Inside a drone's arm the motor lies flat and the rotor shaft stands upright. This wheel joins them. Datum in mm: rotor axis, z up from the arm's top face.

- Nylon pinion on a horizontal axis at z -6.1: 9 teeth, module 0.3, 20°, tip radius 1.74, from 4.2 to 8.6 out from the rotor axis.
- Ratio 5:1, wheel below the pinion.
- Shaft: 1.5 across, knurled here, pressed in from below until its 2.6 mm head meets the wheel at z -11.2.
- Bush above: a 4 mm flange facing down at z -8.5. The rotor's lift, 0.5 N, bears on it through the wheel. The wheel may drop 0.1 from there.
- Room: radius 8.5.
- 6.7 mN m at most, 7,800 rpm at full lift, no grease.
- Yearly need: 1,200,000.

Dry running against nylon calls for an unlike, slippery plastic, so the wheel is acetal. Its 45 teeth point straight up, so injection moulding releases them along the axis.

A crown tooth has to change shape along its length. I take the rack that rolls on the pinion at radius 6.8 and again at 7.9, and join the two. Tips stand at z -7.3, so the overlap is 0.54 mm with the wheel up and 0.44 with it down by its 0.1 mm float. At 6.7 mN m the tooth force is about 6.7 / 6.8 = 1 N, and friction brings it to at most 1.3, so 1.1 mm of face is enough.

The hub is 3.8 mm across and runs from the shaft's head to the flange, 2.7 mm, which gives the 1.45 mm bore a long grip and the lift a flat face to run on. A 0.9 mm web joins it to the rim, with five 3.2 mm holes to save weight.

The part in build123d (millimetres):

```python
"""Crown wheel."""

import math
from build123d import *

SLIM = 0.6
LEAD_IN = 0.3
MOTOR_Z = -6.1
MODULE, PINION_TEETH, CROWN_TEETH = 0.3, 9, 45
PRESSURE, SHIFT, BACKLASH = 20, 0.3, 0.1
CROWN_IN, CROWN_OUT = 6.8, 7.9                          # radii of the teeth's ends
CROWN_TIP, CROWN_ROOT = 1.2, 1.86                       # under the motor's axis
CROWN_WEB, CROWN_HUB_D, CROWN_TOP, CROWN_BOTTOM = (-9.7, -8.8), 3.8, -8.5, -11.2
CROWN_HOLE_D = 3.2                                      # five of them lighten the web
SHAFT_SEAT = 1.45


def tan(degrees):
    return math.tan(math.radians(degrees))


def polar(r, degrees):
    return r * math.cos(math.radians(degrees)), r * math.sin(math.radians(degrees))


FRONT = Plane.XZ


def peg(x, y, z0, z1, d, draft=SLIM, at=Plane.XY):
    """A round post or hole of diameter d at z0, narrowing toward z1."""
    base, length = Plane(at.from_local_coords((x, y, z0)), at.x_dir, at.z_dir * math.copysign(1, z1 - z0)), abs(z1 - z0)
    return Solid.make_cone(d / 2, d / 2 - length * tan(draft), length, base) if draft else Solid.make_cylinder(d / 2, length, base)


def seat_hole(x, y, z0, z1, d, draft=0.0):
    """A hole whose mouth at z0 has a lead-in chamfer."""
    return peg(x, y, z0, z1, d, draft).fuse(peg(x, y, z0, z0 + math.copysign(LEAD_IN + 0.1, z1 - z0), d + 2 * LEAD_IN * tan(30), 30))


PITCH_R = MODULE * PINION_TEETH / 2
BASE_R = PITCH_R * math.cos(math.radians(PRESSURE))


def half_tooth(r):
    """Half the angle, in radians, that a pinion tooth fills at radius r."""
    involute = lambda radius: math.tan(a := math.acos(min(BASE_R / radius, 1))) - a
    return (math.pi / 2 + 2 * SHIFT * tan(PRESSURE)) / PINION_TEETH + involute(PITCH_R) - involute(r)


def crown_tooth(r):
    """A crown tooth's section at radius r: the rack that rolls on the pinion there."""
    rolling = r * PINION_TEETH / CROWN_TEETH
    flank = math.sqrt(rolling ** 2 - BASE_R ** 2) / BASE_R
    half = lambda depth: rolling * (math.pi / PINION_TEETH - half_tooth(rolling)) - BACKLASH / 2 + (depth - rolling) * flank
    return Wire.make_polygon([(r, side * half(depth), MOTOR_Z - depth) for side, depth in ((-1, CROWN_ROOT), (1, CROWN_ROOT), (1, CROWN_TIP), (-1, CROWN_TIP))])


under, web = CROWN_WEB
hub, root = CROWN_HUB_D / 2, MOTOR_Z - CROWN_ROOT
with BuildPart() as wheel:
    with BuildSketch(FRONT):
        Polygon((0, CROWN_BOTTOM), (hub - 0.1, CROWN_BOTTOM), (hub, under), (CROWN_OUT + 0.1, under), (CROWN_OUT + 0.1, root), (CROWN_IN - 0.1, root),
                (CROWN_IN - 0.2, web), (hub, web), (hub - 0.1, CROWN_TOP), (0, CROWN_TOP), align=None)
    revolve(axis=Axis.Z)
    add(seat_hole(0, 0, CROWN_BOTTOM, CROWN_TOP, SHAFT_SEAT), mode=Mode.SUBTRACT)
    add([peg(*polar((hub + CROWN_IN) / 2 - 0.1, 72 * k), under, web, CROWN_HOLE_D, 0) for k in range(5)], mode=Mode.SUBTRACT)
    with PolarLocations(0, CROWN_TEETH, 180 / CROWN_TEETH):
        add(Solid.make_loft([crown_tooth(CROWN_IN), crown_tooth(CROWN_OUT)], ruled=True))

result = wheel.part
```
